Please design the carrier for the roll-axis motor on a robot's elbow. It must let the fitter tension the belt and keep the belt case shut. Take the motor's nominal axis as the datum, looking at the plate from the motor's side.

- **Motor:** 60 mm square flange, 50 mm pilot, four M5 screws on a 70 mm circle, 2.2 kg.
- **Elbow:** a flat face with a 62 mm hole on the datum, through which the motor's pulley goes in. The face reaches 54 mm from the datum but ends 39 mm on the reducer's side. The ring round the elbow's barrel begins 42 mm out on that side, and stands 12 mm proud of the face.
- **Belt:** the reducer's axis is 130 mm away, 12.7° below the horizontal. Allow 2 mm of adjustment each way. Peak pull is about 110 N.
- **Guard:** a sheet guard stands on this part by a foot 33 mm high, on the side away from the reducer.

A gasket lies beneath. Coolant mist, IP54, 400 a year.

One flat plate does all three jobs: it holds the motor, slides and seals. It is 6 mm S235, laser-cut, tapped, tumbled and powder-coated.

Four slots, 5.5 mm wide, allow ±2 mm of slide. They run horizontally, only 12.7° off the belt's line, so nearly all of the slide becomes tension. On the reducer's side the plate reaches 38 mm from the motor's axis. With the plate pushed fully away from the reducer, it still laps the 62 mm hole by 5 mm there, so the case stays closed in every position.

The motor's pilot sits in a 50.3 mm hole. Its four M5 screws go into threads in the plate, as do the guard's two M4 screws, so no nut can fall into the belt case. The guard's foot fits between the two slots on the outer side. The outline is drawn tight round the screws and hole, with rounded corners.

The model, in OpenSCAD:

```openscad
/*
J4 motor plate, drawn in the elbow's frame: the motor's axis, the brief's datum, runs along y at x = 127, z = 233.6.

The reducer lies toward -x. The gasket's side is at y = -160, and the motor's side at y = -166.
*/

$fn = 96;
eps = 0.01;

CLEARANCE = 5.5;  // M5
SERVO_PILOT = 50;
SERVO_CIRCLE = 70;
SERVO_SCREW = 5;
CASE_FRONT = -160;
J4_SERVO_XZ = [126.991, 233.619];
PLATE_THICK = 6;
J4_PLATE_SCREWS = [[43, -22], [43, 22], [-18, 39], [16, -39]];
MOTOR_GUARD_SCREW = 4;
MOTOR_GUARD_SCREWS = [[49, -10], [49, 10]];
SLOT_PLAY = 2;  // each way, to tension a belt

// u, v and radius of each corner, from the motor's axis
J4_PLATE_SHAPE = [[46, -20, 11], [46, 20, 11], [-26, 37, 12], [-28, -28, 10], [16, -37, 12]];


module band(circles) {
    hull()
        for (c = circles)
            translate([c[0], c[1]])
                circle(r = c[2]);
}

module slot(width) {
    band([[-SLOT_PLAY, 0, width / 2], [SLOT_PLAY, 0, width / 2]]);
}

module hole(d) {
    translate([0, 0, -eps])
        cylinder(d = d, h = PLATE_THICK + 2 * eps);
}

module plate() {
    difference() {
        linear_extrude(PLATE_THICK)
            band(J4_PLATE_SHAPE);

        hole(SERVO_PILOT + 0.3);

        for (p = J4_PLATE_SCREWS)
            translate([p[0], p[1], -eps])
                linear_extrude(PLATE_THICK + 2 * eps)
                    slot(CLEARANCE);

        // J4 motor screws
        for (a = [45 : 90 : 315])
            rotate(a)
                translate([SERVO_CIRCLE / 2, 0])
                    hole(SERVO_SCREW);

        // Motor guard screws
        for (p = MOTOR_GUARD_SCREWS)
            translate(p)
                hole(MOTOR_GUARD_SCREW);
    }
}

translate([J4_SERVO_XZ[0], CASE_FRONT, J4_SERVO_XZ[1]])
    rotate([90, 0, 0])
        plate();
```
